Two of these, 40 a year, let a robot's front bumper swing back 9° when it touches something. With the pivot, an 8 mm shoulder screw, as datum, a second such screw stands fixed 65 mm below and must stop the forward swing, where a spring holds the arm against it with about 60 N; both shoulders are 5 mm long. The bumper is a channel from 137 to 180 mm below, whose web's back lies 38 mm ahead and runs on past this piece from 142 to 174 below, with 20 mm deep flanges behind it that end at this piece's inner face, a cover's inner wall stands 30.5 mm ahead down to 136 below, and a fixed plate 12.5 mm behind, from 130 to 160 below, must not be struck.

A flat plate does the whole job: pivot, stop and bumper mount in one cut outline. It is 4 mm thick, so on a 5 mm shoulder it has 1 mm of play and swings freely in dust.

The pivot hole is 8.2 mm. The stop is a curved slot of the same width, 65 mm from the pivot and 10° long. Its rear end rests on the second screw, and the extra degree keeps the other end free at full swing.

The foot, 20 mm deep and 41 high, closes the channel's end up to the underside of the upper flange, and is welded to it and to the web's back. Above it the front edge stays 3.5 mm behind the cover. The rear edge is cut forward below the slot: at 9° the foot's lowest corner moves back 28 mm and still passes the fixed plate by about 2 mm.

It is laser cut from S355, like the bar it is welded to, and needs no bend, so the same piece serves both sides.

The model, in CadQuery:

```python
"""Bumper arm. X runs forward from the robot's rear face and Z up from the floor, so the pivot is at X 748, Z 205; Y = 0 is the middle of the plate."""

import math
import cadquery as cq


def polar(centre, radius, degrees):
    return centre[0] + radius * math.cos(math.radians(degrees)), centre[1] + radius * math.sin(math.radians(degrees))


SHOULDER_D = 8
LENGTH = 780
SKIRT_Z = 25
BAR_X = 788
BAR_TOP = 68
BAR_T = 2
BAR_FLANGE = 22
HANGER_X = (210, 495, 748)
BUMPER_PIVOT, BUMPER_SWING, BUMPER_STOP_R, BUMPER_ARM_T = (HANGER_X[2], 205), 9, 65, 4

# It hangs behind the cover on one shoulder screw; a second one in its slot stops it against the springs
(x, z), web, knee, heel, hole = BUMPER_PIVOT, BAR_X - BAR_T, LENGTH - 5, BAR_X - BAR_FLANGE, SHOULDER_D + 0.2
side = cq.Workplane("XZ", origin=(0, BUMPER_ARM_T / 2, 0))

pivot_hole = side.moveTo(*BUMPER_PIVOT).circle(hole / 2).extrude(BUMPER_ARM_T)

centre = (x + (hole - SHOULDER_D) / 2, z)
start, middle, end = [part * (BUMPER_SWING + 1) - 90 for part in (0, 0.5, 1)]
inner, outer = BUMPER_STOP_R - hole / 2, BUMPER_STOP_R + hole / 2
stop_slot = (
    side.moveTo(*polar(centre, inner, start))
    .threePointArc(polar(centre, inner, middle), polar(centre, inner, end))
    .threePointArc(polar(polar(centre, BUMPER_STOP_R, end), hole / 2, end + 90), polar(centre, outer, end))
    .threePointArc(polar(centre, outer, middle), polar(centre, outer, start))
    .threePointArc(polar(polar(centre, BUMPER_STOP_R, start), hole / 2, start - 90), polar(centre, inner, start))
    .close()
    .extrude(BUMPER_ARM_T)
)

arm = (
    side.polyline([(x - 12, z + 12), (x - 11, 112), (x + 12, 80), (heel, SKIRT_Z), (web, SKIRT_Z), (web, BAR_TOP - BAR_T), (knee, BAR_TOP - BAR_T), (knee, 130), (x + 12, z + 12)])
    .close()
    .extrude(BUMPER_ARM_T)
    .edges("|Y")
    .fillet(2)
    .cut(pivot_hole)
    .cut(stop_slot)
)

result = arm
```
